Design the dust cover for the top bearing of a slewing head. The room is full of grinding dust, and the fitter must be able to take the cover off to adjust the bearing.

Datum is the top face of the bearing hub, which is 129.9 mm in outside diameter with a 110 mm bore. Inside, a locknut 92 mm across ends 6.5 mm below the face, and the shaft's end stands 4.5 mm below it. Tabs of the lock washer are bent up against the nut. A 10 mm air tube at 0.6 MPa rises through the middle of the shaft and runs on to the air receiver's check valve, where it unplugs. The hub turns 300 degrees around shaft and tube, which stand still; a rubber grommet for a 16 mm hole in a 5 mm wall, with a 10.5 mm bore, protects the tube.

No load acts on the cover. 60 a year.

The cover has to seal, come off by hand and keep clear of a shaft that doesn't turn with it.

I turn it from S235 bar and coat it, with the spigot and its groove masked: a coat of 0.06 to 0.1 mm would take up the 0.1 mm of play around the spigot. The bare steel is greased. A 109.8 mm spigot enters the hub by 6 mm and carries an O-ring of 1.5 mm cord. The groove leaves 1.2 mm between its floor and the hub's bore, so the cord is squeezed by a fifth. That both seals the cover against the hub and holds it, and no screws are needed in the hub's rim. To take the cover off, the fitter first shuts off and vents the air, unplugs the tube at the receiver and draws the cover off over the tube's end.

A solid spigot would hit the shaft, whose end is only 4.5 mm down. A recess 96 mm across and 9 mm deep gives 7.5 mm of air above the shaft and 9.5 mm above the nut.

The 114.3 mm rim rests on the hub and stops the cover. The roof over the recess is 5 mm thick, as the grommet wants, with a 16 mm hole in its middle for the tube. A grommet with a 10.5 mm bore leaves 0.25 mm all round the tube, and grinding dust gets through. So I ask the slewing head's designer to order it with a 9.5 mm bore, which is 0.25 mm tight all round and closes that gap. It fits the same hole and roof. The fitter greases its bore, so that it turns on the tube and slides off over the tube's end.

The model, in CadQuery:

```python
"""Slew cap. It covers the upper bearing and its locknut; the supply tube passes through its middle.

z = 0 is the spigot's lower end, 6 mm below the hub's top face; z points up.
"""

import cadquery as cq

SUPPLY_HOLE_D = 16  # seat of the grommet, whose 9.5 mm bore seals on the 10 mm tube
SLEW_BEARING = (70, 110, 25)
SLEW_CAP_D = 114.3
SLEW_CAP_RECESS = (96, 9)
CAP_SPIGOT = 6
CAP_T = 8
CAP_PLAY = 0.2
GLAND = (2, 1.2)
LEAD = 0.8

width, depth = GLAND
top = CAP_SPIGOT + CAP_T
spigot_r = (SLEW_BEARING[1] - CAP_PLAY) / 2
groove_r = SLEW_BEARING[1] / 2 - depth
cap_r = SLEW_CAP_D / 2
recess_r, recess_top = SLEW_CAP_RECESS[0] / 2, SLEW_CAP_RECESS[1]
hole_r = SUPPLY_HOLE_D / 2

# What the cap is revolved from, as (radius, z)
half_section = [
    # spigot, with the O-ring groove
    (spigot_r - LEAD, 0),
    (spigot_r, LEAD),
    (spigot_r, (CAP_SPIGOT - width) / 2),
    (groove_r, (CAP_SPIGOT - width) / 2),
    (groove_r, (CAP_SPIGOT + width) / 2),
    (spigot_r, (CAP_SPIGOT + width) / 2),
    (spigot_r, CAP_SPIGOT),
    # rim
    (cap_r - LEAD, CAP_SPIGOT),
    (cap_r, CAP_SPIGOT + LEAD),
    (cap_r, top - LEAD),
    (cap_r - LEAD, top),
    # supply hole
    (hole_r + LEAD, top),
    (hole_r, top - LEAD),
    (hole_r, recess_top + LEAD),
    (hole_r + LEAD, recess_top),
    # recess
    (recess_r, recess_top),
    (recess_r, LEAD),
    (recess_r + LEAD, 0),
]

result = (
    cq.Workplane("XZ")
    .polyline(half_section)
    .close()
    .revolve(360, (0, 0, 0), (0, 1, 0))
)
```
